- Leads cold disinfectant mist upward from a fogger to a nozzle that can be turned all the way round.
- Datum: the pipe's seat in the collar below, 799 mm above the floor.
- Collar: socket 42 mm deep, 75.1 mm wide at its foot and 76 mm at its mouth.
- Nozzle neck: a 69.2 mm spigot, 20 mm long, enters the top end; its 74 mm flange rests on the rim.
- The nozzle's lower lip lies 53 mm above the pipe's top end.
- A camera turret behind the pipe reaches 352 mm above the datum. The lip must stay at least 75 mm higher, so that mist aimed rearward passes over it.
- The robot is narrow and tips easily, so no needless height.
- Condensate runs back down inside; hypochlorous acid, room temperature.
- 1,000 a year.

Socket and spigot match a stock size: DN 75 PVC pipe, 75 mm outside with a 2.3 mm wall. It fits the collar with 0.1 mm at the socket's foot and 1 mm at its mouth, which the cement fills, and leaves a 70.4 mm bore, 1.2 mm wider than the neck's spigot. That room takes up the scatter of an unmachined bore and holds the cement. PVC cements well and stands the disinfectant.

Only the length is left to settle. For the lip to clear the turret by 75 mm, the pipe must be at least 352 + 75 - 53 = 374 mm long. It is 390 mm, which puts the lip 91 mm over the turret. More would only raise the weight and the lever of anyone who pushes against the nozzle.

The pipe is sawn square at both ends and needs nothing else. It has no holes or steps, so condensate runs straight down its wall.

CAD program (OpenSCAD, mm):

```openscad
// Mist pipe.

$fn = 192;

PIPE_D = 75;
PIPE_WALL = 2.3;
PIPE_LENGTH = 390;

eps = 0.01;

inside = PIPE_D - 2 * PIPE_WALL;
outside = PIPE_D;
height = PIPE_LENGTH;

difference() {
    cylinder(d = outside, h = height);
    translate([0, 0, -eps])
        cylinder(d = inside, h = height + 2 * eps);
}
```
